- Function: fill the space at each end of a suspension arm's pivot sleeve, and place the arm along its axis.
- Datum: the axis of an M16 pivot bolt.
- The two bulkheads are 330 mm apart; the sleeve between them is 322 mm long, 25 mm outside and 17 mm inside.
- Each bulkhead has a hole of 26.3 mm for an adjusting bush. Its centre lies 3 mm off the datum, and the bush ends 0.5 mm short of the inner face.
- A plastic bearing flange, 50 mm in diameter, rubs on the side toward the arm.
- The bolt is tightened to 240 N m, about 75 kN, all through the sleeve's end.
- It goes in from the side, after the arm and before the bolt.
- Eight per van, 4,000 a year; wet and gritty.

The trap here is the hole. The sleeve is 25 mm across and the bulkhead's hole is 26.3 mm, set off to one side, so nothing solid stands behind the sleeve over about half of its rim. The shim has to carry the bolt's force across that gap.

Half of the 8 mm left over gives a thickness of 4 mm. Shear round the sleeve's edge is then 75,000 / (π x 25 x 4) = 239 MPa. That is beyond the shear yield of ordinary structural steel. I use C45, cut by laser and then hardened and tempered to 36 HRC, which has about twice the shear strength needed.

One thickness is not enough, though. Shims of 4 mm alone would fill only a gap of exactly 330 mm, and welded bulkheads can easily stand 1 mm nearer or farther apart; nor can two equal shims shift the arm. So the shim is made in five thicknesses, 3, 3.5, 4, 4.5 and 5 mm, and the fitter chooses two for each sleeve. Pairs of them fill 7 to 9 mm in steps of 0.5 mm, and for each of these there is an unequal pair, which moves the arm along its axis: where one bulkhead stands 1 mm too far out, 5 mm on that side and 4 mm on the other keep the arm in its place. The thinnest sees 75,000 / (π x 25 x 3) = 318 MPa in shear, which the hardened C45 still carries.

The outside is 50 mm, so the bearing flange rubs on a full face and the load spreads well past the offset hole. The bore is 17 mm, like the sleeve's, and lets the bolt through wherever the bush sets it. Tumbling takes off the burrs, and zinc keeps the rubbing face from rusting.

The part in build123d (millimetres):

```python
"""Pivot shim. Slid in after the wishbone, and chosen to fill the gap and set the caster. It is hardened, and carries the sleeve across the camber bush's hole."""

from math import dist
from build123d import *

PIVOT_D = 50
SHIM_T = 4
SHIM_SET = (3, 3.5, SHIM_T, 4.5, 5)  # pairs fill 7 to 9 mm, and unequal ones shift the arm


def outline(points):
    """A polygon; a third number on a point is the radius of that corner."""
    with BuildSketch() as shape:
        Polygon(*[p[:2] for p in points], align=None)
        for r in {p[2] for p in points if len(p) > 2}:
            fillet([v for v in shape.vertices() if any(p[2:] == (r,) and dist(p[:2], (v.X, v.Y)) < 0.001 for p in points)], r)
    return shape.sketch


def turned(points, mode=Mode.ADD):
    """A profile of (radius, z), revolved."""
    revolve(Plane.XZ * outline(points), Axis.Z, mode=mode)


def make_pivot_shim(t):
    with BuildPart() as shim:
        turned([(8.5, 0), (PIVOT_D / 2, 0), (PIVOT_D / 2, t), (8.5, t)])
    return shim.part


shims = {t: make_pivot_shim(t) for t in SHIM_SET}

result = shims[SHIM_T]  # the middle one of the set, for bulkheads 330 mm apart
```
